- The bearing at one end of a skateboard truck's steering line. It sits between a fixed aluminium socket and a swinging aluminium pin.
- Datum: the common centre of both round ends.
- Socket: 16 mm bore with a hemispherical bottom, its mouth 6 mm above the centre. The face round the mouth is flat.
- Pin: 11 mm across with a hemispherical end. It rocks up to 12 degrees from the socket's axis.
- Load: 650 N with a rider standing over one axle, 1,620 N in a landing.
- It must stay put by itself during assembly, run without grease and take grit and damp.
- 40,000 a year.

A rocking pin, a push-in fit and no grease point to a tough elastic plastic. The cup is injection moulded in 95A polyurethane.

- **Outside:** 16.3 mm, so it grips the 16 mm socket. An 18 mm lip, 1 mm thick, rests on the face round the mouth and stops the cup at its depth.
- **Inside:** 11.3 mm, because the bore closes on the 11 mm pin as the cup is pressed in. The wall is about 2.6 mm at the bottom and 2.5 mm level with the ball's centre; from there up the flare thins it to about 1.5 mm just under the lip.
- **Mouth:** the bore flares by 10 degrees. The pin rocks 12 degrees, so the last part of its travel squeezes the soft lip slightly.
- **Pressure:** in the landing, 1,620 N over the pin's 95 mm² is 17 MPa. The plastic is shut in on all sides but the mouth; wear and set are to be tested.

CAD program (OpenSCAD, mm):

```openscad
// Pivot cup.

$fn = 96;

PIVOT_D = 11;
CUP_D = 16.3;
CUP_RISE = 6;
LIP_T = 1;
CUP_BORE = 11.3;  // the bore closes as the cup is pressed in,
CUP_FLARE = 10;   // and the pivot rocks in its flare
LIP_D = 18;

eps = 0.01;

// A round-ended pin, with the middle of its ball at the origin.
module ball_end(d, rise, flare = 0) {
    r = d / 2;
    rotate_extrude()
        polygon(concat(
            [[0, rise], [r + rise * tan(flare), rise]],
            [for (i = [0 : $fn / 4]) let (a = -360 * i / $fn) r * [cos(a), sin(a)]]
        ));
}

module lip() {
    translate([0, 0, CUP_RISE])
        cylinder(d = LIP_D, h = LIP_T);
}

module bore() {
    translate([0, 0, (CUP_BORE - PIVOT_D) / 2])
        ball_end(CUP_BORE, CUP_RISE + LIP_T, CUP_FLARE);
}

module cup() {
    difference() {
        union() {
            ball_end(CUP_D, CUP_RISE + eps);
            lip();
        }
        bore();
    }
}

cup();
```
